Two output bearings in our joint reducer are preloaded by drawing a rear plate towards three legs. I need the spacer between legs and plate that sets how far it goes.

Bearings vary, so the gap wanted lies anywhere from 0.1 to 0.5 mm and must be hit within 0.01; the fitter measures the pair and picks. The legs reach 44.8 mm outside, within a bearing bore of 45. The plate's own bore is 24.

Six tenons of about 3.5 mm pass through, with 0.2 mm radii at their roots: three on a 15.75 mm radius at 0, 120 and 240 degrees, three on 18 mm at 51 degrees past those. Three M3 screws pass on a 16.5 mm radius, 72 degrees past the first tenons. Planet washers rub lightly on one side, in grease. One goes into each of 500 units a year.

A set of flat rings in 0.01 mm steps does this without any fitting work: the fitter lays the right one on the legs. I cut them by laser from hard spring-steel strip, since strip comes with a true thickness and a hard face for the washers. The laser leaves a burr that can be higher than a 0.01 mm step, and it would hold the plate off and scrape the washers. So every edge, holes too, is stoned flush on both faces, and each ring is then measured with a micrometer, at its edges too, before it goes into the set. At 500 a year, a blanking die for this outline isn't worth making. The one drawn is the thickest, 0.5 mm.

The ring is 44.8 mm outside and 24 mm inside, matching the legs and the plate, so it stays within the bearing's bore and supports the full clamped area.

All six tenon holes are 4.2 mm. With its root radius a tenon grows to about 3.9 mm, so the shim lies flat and doesn't ride up on the radius. The screws get 3.4 mm. None of the holes locates anything; the tenons do that in the plate.

CAD program (OpenSCAD, mm):

```openscad
// Preload shim. Between the legs and the rear plate: its thickness sets the output bearings' preload.

$fn = 96;

MODULE = 0.5;
SUN_TEETH = 26;
PLANET_TEETH = 37;
PLANETS = 3;
ORBIT = MODULE * (SUN_TEETH + PLANET_TEETH) / 2;
POST_CIRCLE = 36;
// a leg's post and screw stand this far past a planet
POST_LEAD = 51;
SCREW_LEAD = 72;
LEG_D = 44.8;
WASHER_BORE = 4.2;
SCREW_CIRCLE = 33;
SCREW_CLEAR = 3.4;
PLATE_BORE = 24;
PRELOAD_SHIM_T = 0.5;  // picked from 0.1 to 0.5, in steps of 0.01, to suit the measured pair of bearings; end play and narrow rings take a thinner one

module stations(radius, angle) {
    for (k = [0 : PLANETS - 1])
        rotate(angle + k * 360 / PLANETS)
            translate([radius, 0])
                children();
}

// The pins and posts, as the rear plate and its shim have them.
module tenon_places() {
    stations(ORBIT, 0) children();
    stations(POST_CIRCLE / 2, POST_LEAD) children();
}

module screw_places() {
    stations(SCREW_CIRCLE / 2, SCREW_LEAD) children();
}

module shim() {
    linear_extrude(PRELOAD_SHIM_T)
        difference() {
            circle(d = LEG_D);
            circle(d = PLATE_BORE);
            tenon_places() circle(d = WASHER_BORE);
            screw_places() circle(d = SCREW_CLEAR);
        }
}

shim();
```
